A gripper jaw swings on a 12 mm shaft, with a ball bearing at each end. A loose sleeve on either side of the jaw's lever keeps it in the middle.

- Measured from the lever's middle along the shaft, its end face is at 70 mm and the bearing's inner face at 86 mm.
- The bearing's inner ring is 15.5 mm across; its seal begins just outside that and must not be touched.
- The lever must turn without being squeezed, but may float no more than 0.3 mm in all.
- End thrust is small, about 50 N at most.
- The sleeve slides on by hand during assembly.
- The place is wiped down and hard to reach afterwards.
- 240 a year.

The gap is 86 − 70 = 16 mm on each side. A sleeve 15.9 mm long leaves 0.1 mm there, so the lever floats 0.2 mm in all and the bearings are never pressed against each other.

The outside is 15.5 mm, the same as the inner ring, so the sleeve bears on the ring and stays off the seal. The bore is 12.2 mm, which slides over a 12 mm shaft by hand. That leaves a wall of 1.65 mm and an end face of about 45 mm² inside its broken edges, where 50 N is about 1 MPa.

Length matters most, so both end faces are machined. The sleeve is turned from 303 stainless bar, which cuts cleanly and needs no coating in a damp place. Edges are broken by 0.3 mm, so no burr holds it off the ring.

The part in FreeCAD (millimetres):

```python
"""Jaw spacer. z runs along the shaft from one end face of the sleeve, not from the lever's middle."""

import FreeCAD as App
import Part
from FreeCAD import Vector

JAW_BEARING = (12, 24, 6, 15.5)  # 6901-2RS
SPACER_PLAY = 0.2
GRIP_HALF = 96
HINGE_T = 14
HINGE_SEAT, JAW_FLOAT = 10, 0.1  # the bearing's seat, from inside; the end play on each side of a jaw
LEVER_BORE_L = 140  # the lever's length along the shaft, between its two end faces
SHAFT_D = JAW_BEARING[0]
HINGE_FLOOR = GRIP_HALF - HINGE_T + HINGE_SEAT


def ring(bore, outside, length, edge=0.3):
    r0, r1 = bore / 2, outside / 2
    sleeve = Part.makeCylinder(r1, length).cut(Part.makeCylinder(r0, length + 2, Vector(0, 0, -1)))
    rims = [e for e in sleeve.Edges if isinstance(e.Curve, Part.Circle)]
    return sleeve.makeChamfer(edge, rims)


JAW_SPACER = (SHAFT_D + SPACER_PLAY, JAW_BEARING[3], HINGE_FLOOR - JAW_BEARING[2] - JAW_FLOAT - LEVER_BORE_L / 2)

result = ring(*JAW_SPACER)
Part.show(result)
```
